Needed: 4,000 a year of the floor on which a drone's battery slides home, above its motor controller board.

Datum: the board's top face, on the centre line, level with the front pair of screw holes.

- Screw holes for M2, 19 mm each side, at 0 and 70 mm back. The threads are below the board.
- Battery: 365 g, 50 mm wide, underside 7.2 mm up, front face 15 mm ahead when home. It slides in from the rear and needs guiding and a front stop.
- Load: 9 N in a full-thrust climb.
- Upright connector on the board: 28 x 5.6 mm, centred 12 mm ahead. The battery's socket, 27.6 mm wide, comes over it.
- A fan duct ends 16.4 mm ahead, its walls' outer faces 14 mm from the middle. Close its end beside the connector, from the board to a ceiling 14.2 mm up.
- Tunnel: 53.4 mm wide inside, ending 98.9 mm back, where its corners are rounded to a radius of 12.6 mm.
- It must not feed a fire from cells or board.

Lithium cells above and a power board below call for a flame-retardant plastic, so this is moulded in PC-ABS V0.

The floor is only 1 mm thick, since height is short. Side guides 5.1 mm high stiffen it: over the 70 mm between screws, 9 N bends it about 0.2 mm. The guides leave 0.2 mm each side of the battery and turn inward at the front as its stop. Four low rails, 2 mm wide, carry the pack, so it doesn't drag on the whole floor.

Four hollow posts reach down to the board. The screw heads sink into them and stay below the sliding battery, and the same screws clamp tray and board.

A notch 28.6 mm wide clears the connector. On each side of it a thin cheek goes down to 0.2 mm above the board and up to 13.9 mm, which closes most of the duct's end. All of it draws up and down, so the mould needs no slides.

The model, in build123d:

```python
"""Battery tray. Floor of the battery tunnel, with guide rails and the front stop. Two cheeks beside the connector close the end of the fan's duct.
The brief's datum lies at (0, -18, 48.6); z points up, and ahead is toward -y."""

import math
from build123d import *

CUT = Mode.SUBTRACT
SIDES = (1, -1)
DRAFT = 1.0
DECK = 64
POSTS = ((19, -18), (19, 52))
ESC_BOARD = 47
ESC_T = 1.6
TRAY = 54.4
TRAY_TOP = 55.7
PACK_FRONT = -33
PACK_W = 25
SOCKET = (13.8, -26.6, 62.3)
HEADER_Y = -30


def lean(length, angle=DRAFT):
    return abs(length) * math.tan(math.radians(angle))


def outline(corners, z=0.0, inset=0.0):
    """A polygon of (x, y, corner radius), moved in by inset."""
    points = [Vector(c[0], c[1], z) for c in corners]
    hand = math.copysign(1, sum(a.cross(b).Z for a, b in zip(points, points[1:] + points[:1])))
    arcs, edges = [], []
    for k, corner in enumerate(corners):
        u, v = (points[k] - points[k - 1]).normalized(), (points[(k + 1) % len(points)] - points[k]).normalized()
        turn, left = math.atan2(u.cross(v).Z, u.dot(v)), Vector(0, 0, 1).cross(u + v).normalized()
        tip = points[k] + left * (hand * inset / math.cos(turn / 2))
        r = max(corner[2] - hand * math.copysign(1, turn) * inset, 0.3) if len(corner) > 2 and corner[2] else 0
        run = r * abs(math.tan(turn / 2))
        arcs.append((tip - u * run, tip + left * math.copysign(r / math.cos(turn / 2) - r, turn), tip + v * run, r))
    for (a, m, b, r), after in zip(arcs, arcs[1:] + arcs[:1]):
        edges += [Edge.make_three_point_arc(a, m, b)] if r else []
        edges += [Edge.make_line(b, after[0])] if (after[0] - b).length > 1e-6 else []
    return Wire(edges)


def rect(x0, x1, y0, y1, r=0):
    return [(x0, y0, r), (x1, y0, r), (x1, y1, r), (x0, y1, r)]


def handed(corners, side):
    return [(side * c[0], *c[1:]) for c in corners]


def pairs(*spots):
    return [(side * s[0], *s[1:]) for s in spots for side in SIDES]


def prism(corners, z0, z1, draft=0.0, inset=0.0):
    """From z0 to z1; with draft it narrows toward z1."""
    if not draft:
        return Solid.extrude(Face(outline(corners, z0, inset)), (0, 0, z1 - z0))
    return Solid.make_loft([outline(corners, z0, inset), outline(corners, z1, inset + lean(z1 - z0, draft))], ruled=True)


def block(x0, x1, y0, y1, z0, z1):
    return prism(rect(x0, x1, y0, y1), z0, z1)


def rod(a, b, d, draft=0.0):
    """d across at a; with draft it narrows toward b."""
    a, b = Vector(a), Vector(b)
    at, length = Plane(a, z_dir=b - a), (b - a).length
    return Solid.make_cone(d / 2, d / 2 - lean(length, draft), length, at) if draft else Solid.make_cylinder(d / 2, length, at)


def post(spot, z0, z1, d, draft=0.0):
    return rod((*spot[:2], z0), (*spot[:2], z1), d, draft)


with BuildPart() as tray:
    extrude(Face(outline([(-26.5, -34.3), (26.5, -34.3), (26.5, 80.5, 12.4), (-26.5, 80.5, 12.4)], TRAY)), TRAY_TOP - TRAY - 0.3, dir=(0, 0, 1))
    add([prism(rect(x - 1, x + 1, -32, 76, 0.9), TRAY, TRAY_TOP + 0.05) for x in (-23.5, -15.5, 15.5, 23.5)])
    add([prism(handed([(22.6, -34.3), (26.5, -34.3), (26.5, 60), (PACK_W + 0.2, 60), (PACK_W + 0.2, PACK_FRONT - 0.05), (22.6, PACK_FRONT - 0.05)], side), TRAY, 59.5, 1) for side in SIDES])
    add([post(p, TRAY + 0.5, ESC_BOARD + ESC_T, 6.8, 1) for p in pairs(*POSTS)])
    cheeks = ((TRAY, ESC_BOARD + ESC_T + 0.2, HEADER_Y), (TRAY + 0.5, DECK - 1.5, PACK_FRONT - 0.05))
    add([prism(handed(rect(SOCKET[0] + 0.5, SOCKET[0] + 1.7, -34.3, end), side), root, tip, 0.55) for root, tip, end in cheeks for side in SIDES])
    add([post(p, 60, ESC_BOARD + ESC_T + 1.6, 4.6, 0.8) for p in pairs(*POSTS)] + [block(-SOCKET[0] - 0.5, SOCKET[0] + 0.5, -40, SOCKET[1], 50, 60)], mode=CUT)
    add([post(p, 40, 60, 2.3) for p in pairs(*POSTS)], mode=CUT)

result = tray.part
```
